We need the upper half of a clamp that holds an electronics tube in its cradle on an underwater vehicle.

The tube is anodised aluminium, 160 mm in diameter, and weighs 9.4 kg with its contents. Two clamps share it. Taking the tube's axis as datum, each cradle's top faces lie 44 mm below it, with M6 threads at 92 mm to each side. The cradle is 25 mm thick along the tube and supports it from below.

In water the tube nearly floats. The worst case is a jolt on deck with the vehicle on its side or upside down: 3 g, which is 140 N on each clamp. The tube must not turn or slide when its end caps are pulled. Expect sea water, and removal a few times in the vehicle's life. We build 40 a year.

A thin band is enough, because the cradle carries the weight and this part only holds the tube down. I use 316 strip, 22 mm wide to sit within the 25 mm cradle, and 1.5 mm thick so that it pulls snugly round the tube.

It wraps the upper half circle, then drops straight down each side to ears that reach 100 mm from the axis. The ears stop 43.5 mm below the axis, 0.5 mm short of the cradle. Tightening the M6 screws closes that gap and squeezes the tube, which keeps it from turning or sliding.

In the 140 N jolt each ear carries 70 N at about 11 mm from the leg: 787 / 8.25 = 95 MPa at the bend, under half the yield of 316.

The blank is laser cut with its two 6.6 mm holes, then rolled and bent with 2 mm inside radii.

The part in CadQuery (millimetres):

```python
"""Pod strap."""

import cadquery as cq

SIDES = (1, -1)
CLEAR = {3: 3.4, 4: 4.5, 5: 5.5, 6: 6.6, 8: 9}
POD_D = 160

# A strap over a round housing on the z axis, drawn down toward -y onto a saddle.
width, t, screw, leg = 22, 1.5, 6, 40

bend = t + 0.5
drop = leg + bend + t
span = POD_D / 2 + t + bend + screw + 2.5
half = span + screw + 2

inner, outer = POD_D / 2, POD_D / 2 + t
ear_top = t - drop
bend_x, bend_y = outer + bend, ear_top + bend

band = (
    cq.Workplane("XY")
    .moveTo(outer, 0)
    .lineTo(outer, bend_y)
    .tangentArcPoint((bend_x, ear_top), relative=False)
    .lineTo(half, ear_top)
    .lineTo(half, -drop)
    .lineTo(bend_x, -drop)
    .tangentArcPoint((inner, bend_y), relative=False)
    .lineTo(inner, 0)
    .threePointArc((0, inner), (-inner, 0))
    .lineTo(-inner, bend_y)
    .tangentArcPoint((-bend_x, -drop), relative=False)
    .lineTo(-half, -drop)
    .lineTo(-half, ear_top)
    .lineTo(-bend_x, ear_top)
    .tangentArcPoint((-outer, bend_y), relative=False)
    .lineTo(-outer, 0)
    .threePointArc((0, outer), (outer, 0))
    .close()
    .extrude(width / 2, both=True)
)

heads = (
    cq.Workplane("XZ", origin=(0, ear_top, 0))
    .pushPoints([(s * span, 0) for s in SIDES])
    .circle(CLEAR[screw] / 2)
    .extrude(t)
)

result = band.cut(heads)
```
